- Holds a rear-facing lidar on the back end of a wheelchair's left armrest and closes the tube there.
- Datum: rear end of the armrest tube, on its axis; x to the rear, z up.
- Tube: 30 wide x 20 high, 2 mm wall, with a vertical hole for an M5 bolt at x = -22.
- Lidar: 39 mm square base, 47 g, upright, with its axis at x = 13. Its base must stand clear above the tube.
- Two M3 threads in that base, 14 mm to each side of its axis, 7 mm deep.
- A 3 mm lead leaves the middle of the base and must run on inside the tube.
- Knocks from door frames; light rain.
- 100 a year, without tooling.

One printed PA12 piece can be tube cap, bracket and cable duct together. A machined or bent bracket would need a separate cap and leave the lead exposed.

A socket of 30.5 x 20.5 mm slips 34 mm over the tube, with 0.25 mm of play on each side. The M5 bolt passes through both, so the joint doesn't rely on a tight print.

Round and behind the tube's end the body widens to a 48 mm square block, which leaves 4.5 mm round the lidar's base. Its top is at z = 13, 3 mm above the tube. The lead drops through an 8 mm hole into a pocket of 17 x 16 mm, turns, and enters the tube.

The lidar's screws come from below through 6.6 mm wells. These stop 3 mm under the top face, so short M3 x 8 screws reach 5 mm into the lidar. Lower edges are rounded by 3 mm.

CAD program (OpenSCAD, mm):

```openscad
// Lidar seat. Caps the left beam, which is the armrest's tube, and carries the rear lidar.
//
// The origin lies on the tube's axis, 200 mm ahead of its rear end: the brief's x = 0 is x = 200 here. z points up.

$fn = 96;
eps = 0.01;

SIDES = [-1, 1];
CLEAR_M3 = 3.4;
CLEAR_M5 = 5.5;

BEAM_W = 30;
BEAM_H = 20;
BEAM_R = 3;
BEAM_REAR = 200;
BEAM_SEAT_X = 178;
LIDAR_SCREWS = 14;
REAR_LIDAR_X = 213;
SEAT_X = [166, 237];

x0 = SEAT_X[0];
x1 = SEAT_X[1];

// A drilled hole, upwards from point.
module hole(point, d, depth) {
    translate(point) cylinder(d = d, h = depth);
}

// A hole right through a tube whose axis passes through point.
module cross(point, d, span) {
    hole(point - [0, 0, span / 2 + 1], d, span + 4);
}

module rounded_rectangle(size, r) {
    offset(r = r) square(size - 2 * [r, r], center = true);
}

// A block on z = 0 with upright edges of radius r and a fillet around its bottom.
module filleted_block(size, r, fillet) {
    hull()
        for (x = [-1, 1], y = [-1, 1])
            translate([x * (size[0] / 2 - r), y * (size[1] / 2 - r), 0])
                rotate_extrude()
                    hull() {
                        square([r - fillet, size[2]]);
                        translate([0, fillet]) square([r, size[2] - fillet]);
                        translate([r - fillet, fillet]) circle(fillet);
                    }
}

difference() {
    union() {
        // sleeve around the beam, running into the lidar's block
        translate([(x0 + REAR_LIDAR_X) / 2, 0, -BEAM_H / 2 - 3])
            linear_extrude(BEAM_H + 6)
                rounded_rectangle([REAR_LIDAR_X - x0, BEAM_W + 6], 4);
        // block under the lidar
        translate([REAR_LIDAR_X, 0, -BEAM_H / 2 - 14])
            filleted_block([2 * (x1 - REAR_LIDAR_X), 48, BEAM_H + 17], 10, 3);
    }

    // socket for the beam
    translate([x0 - eps, 0, 0])
        rotate([90, 0, 90])
            linear_extrude(BEAM_REAR - x0 + eps)
                rounded_rectangle([BEAM_W + 0.5, BEAM_H + 0.5], BEAM_R);

    // hollow behind the beam
    translate([BEAM_REAR - eps, -17 / 2, -16 / 2])
        cube([x1 - BEAM_REAR - 4 + eps, 17, 16]);

    cross([BEAM_SEAT_X, 0, 0], CLEAR_M5, 30);
    hole([REAR_LIDAR_X, 0, 0], 8, 20);
    for (side = SIDES) {
        hole([REAR_LIDAR_X, side * LIDAR_SCREWS, -30], 6.6, 40);
        hole([REAR_LIDAR_X, side * LIDAR_SCREWS, 0], CLEAR_M3, 20);
    }
}
```
